Top plate of a welded bridge stand that carries a palletizing robot. Datum: the robot's vertical axis, x across the stand, y along it.

- Robot base, on 5 mm shims: M24 bolts from above on radius 372, at 36, 48, 132, 144, 216, 228, 312 and 324°; 20 mm dowels at 138 and 318°.
- Hose post, centred at (−130, 930): four M16 bolts at ±150 in x and y.
- Two cable trays, 62 deep, hang on the −x edge by M6 screws, 12 below the top face, at y = 990, 690, 390, 90, −212, −512, −812 and −1,112. They must stay within 530 of the axis.
- Below: two upright 10 mm plates with inner faces at x = ±428, from y = −1,588 to 1,148, and cross plates between them.
- Overturning moment at a hard stop: 30 kNm.
- 200 a year.

The plate joins a welded structure and takes threads, so I cut it from S235, which welds readily. It is 900 × 2,760 mm. That leaves 12 mm outside the upright plates all round for the weld fillets, and puts the trays' outer walls at 512, inside the 530 allowed.

The moment pulls hardest on a single bolt when the arm points diagonally, about 60° from x: 30 kNm × 364 mm over the bolts' summed squares, 525,000 mm², is about 21 kN. At 25 mm thickness an M24 thread has slightly more than one diameter of engagement, so no nuts are needed underneath, where the cross plates hinder access. The same thickness leaves 10 mm below the M6 threads in the edge.

Welding pulls the plate out of shape. The holes for the robot are therefore made in a jig afterwards, and the shims take up what flatness is missing. The outer edges are broken by 0.3 mm for the paint.

The model, in FreeCAD:

```python
"""Deck."""

import math

import FreeCAD as App
import Part
from FreeCAD import Vector

STAND = 750  # pedestal height
BASE_HEADING = 270
POINT = 1 / math.tan(math.radians(59))  # slope of a drill's point
PITCH = {3: 0.5, 4: 0.7, 5: 0.8, 6: 1, 8: 1.25, 10: 1.5, 12: 1.75, 16: 2, 20: 2.5, 24: 3}
FORE = Vector(1, 0, 0)
UP = Vector(0, 0, 1)
DOWN = Vector(0, 0, -1)


def tapped(spots, way, d, depth):
    pitch = PITCH[d]
    step = 0.1 if d - pitch < 13 else 0.25
    return spots, way, round(round((d - pitch) / step) * step, 2), depth + math.ceil(3 * pitch), d, depth


def reamed(spots, way, d, depth):
    return spots, way, d - 0.25, depth + 0.5, d, depth


def polar(r, angle):
    return r * math.cos(math.radians(angle)), r * math.sin(math.radians(angle))


def cut_holes(shape, *tables):
    cutters = []
    for spots, way, drill, depth, size, reach in tables:
        r, tip = drill / 2, drill / 2 * POINT
        outline = [(0, -1), (size / 2, -1), (size / 2, reach), (r, reach), (r, depth), (0, depth + tip), (0, -1)]
        half = Part.Face(Part.makePolygon([Vector(u, 0, v) for u, v in outline]))
        cutter = half.revolve(Vector(0, 0, 0), UP, 360)
        for spot in spots:
            place = App.Placement(spot, App.Rotation(UP, way))
            cutters.append(cutter.transformed(place.toMatrix()))
    return shape.cut(cutters)


ANCHOR_R = 372
ANCHOR_ANGLES = (48, 132, 228, 312)
ANCHOR_SPREAD = 6
ANCHOR_SPOTS = [polar(ANCHOR_R, a + s * ANCHOR_SPREAD) for a in ANCHOR_ANGLES for s in (-1, 1)]
BASE_DOWELS = [polar(ANCHOR_R, a) for a in ANCHOR_ANGLES[::2]]
EDGE_BREAK = 0.3
DECK_W = 900
DECK_ENDS = (-1600, 1160)
DECK_T = 25
DECK_CORNER_R = 10
SHIM_T = 5  # under each pair of the base's bolts; ground to suit the welded deck, so that the four lie in one plane within 0.1
DECK_TOP = STAND - SHIM_T
DECK_LOW = DECK_TOP - DECK_T
POST_AT = (-130, 930)
TRAY_L = 1200
TRAY_Z = DECK_TOP - 42
TRAY_PITCH = 100
TRAY_STARTS = (DECK_ENDS[1] - 20, DECK_ENDS[1] - 22 - TRAY_L)
TRAY_SLOTS = [TRAY_PITCH * (k + 0.5) for k in range(TRAY_L // TRAY_PITCH)]
TRAY_SLOT_Z = 30
TRAY_FIXINGS = TRAY_SLOTS[1::3]


def on_deck(spots):
    """Places in the base's frame, on top of the pedestal."""
    turn = App.Rotation(UP, BASE_HEADING)
    return [turn.multVec(Vector(x, y, 0)) + Vector(0, 0, DECK_T) for x, y in spots]


POST_BOLTS = [(x, y) for x in (-150, 150) for y in (-150, 150)]
DECK_BASE = tapped(on_deck(ANCHOR_SPOTS), DOWN, 24, DECK_T + 6)
DECK_DOWELS = reamed(on_deck(BASE_DOWELS), DOWN, 20, DECK_T + 1)
DECK_POST = tapped([Vector(POST_AT[0] + x, POST_AT[1] + y, DECK_T) for x, y in POST_BOLTS], DOWN, 16, DECK_T + 4)
DECK_TRAY = tapped([Vector(-DECK_W / 2, start - u, TRAY_Z + TRAY_SLOT_Z - DECK_LOW) for start in TRAY_STARTS for u in TRAY_FIXINGS], FORE, 6, 14)

piece = Part.makeBox(DECK_W, DECK_ENDS[1] - DECK_ENDS[0], DECK_T, Vector(-DECK_W / 2, DECK_ENDS[0], 0))
corners = [e for e in piece.Edges if abs(e.CenterOfMass.z - DECK_T / 2) < 0.01]
piece = piece.makeFillet(DECK_CORNER_R, corners)
rims = [e for e in piece.Edges if abs(e.CenterOfMass.z - DECK_T / 2) > DECK_T / 2 - 0.01]
piece = piece.makeChamfer(EDGE_BREAK, rims)

result = cut_holes(piece, DECK_BASE, DECK_DOWELS, DECK_POST, DECK_TRAY)
Part.show(result)
```
